Between the output of an exoskeleton's joint reducer and the link it drives lies a piece that centres one on the other and keeps the reducer's grease in. Heights start at the link's face.

- Link: 40 mm bore, twelve M4 screws on a 76 mm circle (the first at 15°), and a 4.1 mm hole 28 mm from the axis at 0°, to fix the link's angle.
- Reducer output: a ring 84 mm outside and 63.4 inside, its face at 4.9, with M4 threads to match.
- The reducer's fixed side starts at 6.9. The chassis bore round the joint is 90 mm.
- A sensor rod with a 5.03 mm end, 7 mm long, stands on the axis, its shoulder at 4.9. It must turn with the output without slip.
- Torque: 110 N m at peak, both ways.
- Quantity: 240 a year.

Everything here is about one axis, so the flange is turned, and its screw and pin holes are milled afterwards. 7075 suits a thin disc clamped by twelve screws. At peak torque each screw's share is 110 / (12 × 0.038) = 241 N.

The disc is 88 mm across, which leaves 1 mm to the chassis bore, and 4.9 mm thick. A 39.96 mm spigot, 3 mm long, enters the link. On the other side a thin rim reaches over the reducer's 84 mm ring and stops at 6.6, short of the fixed side.

The grease seal is an O-ring, 65 × 1.5, in a groove 1.2 mm deep, so it is squeezed by 0.3 mm. The groove lies inside the screw circle, and grease cannot reach the screw holes. The sensor rod is pressed into a 5 mm bore, which closes the centre. A pressed 4 mm pin gives the link one angle, so the sensor's zero survives a repair.

The model, in CadQuery:

```python
"""Output flange. Its O-ring seals on the reducer's output ring, inside the screws. The link's face, where the brief's heights start, is at z = 15.1."""

import cadquery as cq

KEEPER_T = 3
LINK_T = 12
PLAY = 0.1
LINK_LOW = KEEPER_T + PLAY
LINK_TOP = LINK_LOW + LINK_T
PLATE_TOP = 22
HUB_PIN_AT = (28, 0)
HUB_PIN_SEAT = 3.97
OUTPUT_D = 84
OUTPUT_PCD = 76
OUTPUT_Z = 20
FIT = 0.04
HUB_D = 88
HUB_BORE = 40
HUB_SPIGOT = 3
ROD_SEAT_D = 5
ORING_CORD = 1.5
FLANGE_ORING = 65
FLANGE_GROOVE = (2, 1.2)
CLEARANCE = {2: 2.4, 2.5: 2.9, 3: 3.4, 4: 4.5, 5: 5.5, 6: 6.6, 8: 9}
LEAD_IN = 0.4


def turned(profile):
    """(diameter, z) points revolved about Z."""
    points = [(d / 2, z) for d, z in profile]
    return cq.Workplane("XZ").polyline(points).close().revolve(360, (0, 0, 0), (0, 1, 0))


def output_flange_profile():
    c, low, lip = LEAD_IN, LINK_TOP - HUB_SPIGOT, PLATE_TOP - 0.3
    return [(ROD_SEAT_D, low), (HUB_BORE - FIT - 2 * c, low), (HUB_BORE - FIT, low + c), (HUB_BORE - FIT, LINK_TOP), (HUB_D, LINK_TOP), (HUB_D, lip),
            (OUTPUT_D + FIT + 2 * c, lip), (OUTPUT_D + FIT, lip - c), (OUTPUT_D + FIT, OUTPUT_Z), (ROD_SEAT_D, OUTPUT_Z)]


middle, (width, depth) = FLANGE_ORING + ORING_CORD, FLANGE_GROOVE
flange = (
    turned(output_flange_profile())
    .copyWorkplane(cq.Workplane("XY", origin=(0, 0, OUTPUT_Z)))
    .circle((middle + width) / 2)
    .circle((middle - width) / 2)
    .cutBlind(-depth)
    .polarArray(OUTPUT_PCD / 2, 15, 360, 12)
    .hole(CLEARANCE[4])
    .pushPoints([HUB_PIN_AT])
    .hole(HUB_PIN_SEAT)
)

result = flange
```
